Students pick up a 4 kg teaching rover by a round rail across its tail. This part holds one end of the rail; a rover has two, so 300 are needed a year.

Datum: the point on the rover's flat top right below the rail's end face.

- The rail is 8 mm across, with its axis 38 mm above the top and an M3 thread in its end.
- The top has two M3 threads, 10 mm inward from the datum under the rail, and 4.5 mm to either side of the rail's line.
- A snatch lifts the middle of the rail with 130 N, half of it at each end.
- Fingers need 30 mm of free height under the rail.
- A box stands 27 mm ahead of the rail's axis, and the rover's top ends 27 mm behind it.
- Dry rooms; hands touch it daily.

Half of 130 N is 65 N, pulling up at the rail's end, 10 mm outside the screws. An angle folded from 2 mm aluminium 5052-H32 carries that with one bend, and at 300 a year it needs only a laser and a brake.

The foot turns inward under the rail, where the threads are. It is the part that works hardest. From the middle of the upright to the screws is 11 mm, so it bends with 65 × 11 = 715 N mm. Across the two 3.4 holes, 12.2 of its 19 mm width remain: 715 / (12.2 × 2² / 6) = 88 MPa, under half of the yield strength.

The upright only pulls, so it tapers from 19 to 9 mm and ends in a round eye. Beside the eye's 3.4 hole 5.6 × 2 mm are left, at 6 MPa. The foot is 2 mm thick, which leaves 32 mm under the rail. Tumbling and powder coat take the edge off for hands.

The model, in CadQuery:

```python
"""Rail bracket."""

import cadquery as cq

SHEET = 2
CLEAR = {2: 2.2, 2.5: 2.7, 3: 3.4, 4: 4.5}  # clearance holes
DECK_TOP = 84
RAIL_Z = 122
RAIL_FOOT, RAIL_FOOT_W = 15, 19
RAIL_HOLES = [(-4.5, -10), (4.5, -10)]  # from the bracket's upright

high = RAIL_Z - DECK_TOP

# the bent sheet: inner radius SHEET, outer radius 2 * SHEET
foot = (
    cq.Workplane("YZ")
    .moveTo(-RAIL_FOOT, 0)
    .lineTo(-SHEET, 0)
    .tangentArcPoint((SHEET, 2 * SHEET), relative=False)
    .lineTo(SHEET, 10)
    .lineTo(0, 10)
    .lineTo(0, 2 * SHEET)
    .tangentArcPoint((-SHEET, SHEET), relative=False)
    .lineTo(-RAIL_FOOT, SHEET)
    .close()
    .extrude(RAIL_FOOT_W / 2, both=True)
)

upright = (
    cq.Workplane("XZ")
    .moveTo(-RAIL_FOOT_W / 2, 10)
    .lineTo(RAIL_FOOT_W / 2, 10)
    .lineTo(4.5, high)
    .threePointArc((0, high + 4.5), (-4.5, high))
    .close()
    .moveTo(0, high)
    .circle(CLEAR[3] / 2)
    .extrude(-SHEET)
)

rail_holes = cq.Workplane("XY").pushPoints(RAIL_HOLES).circle(CLEAR[3] / 2).extrude(SHEET)

result = foot.union(upright).cut(rail_holes)
```
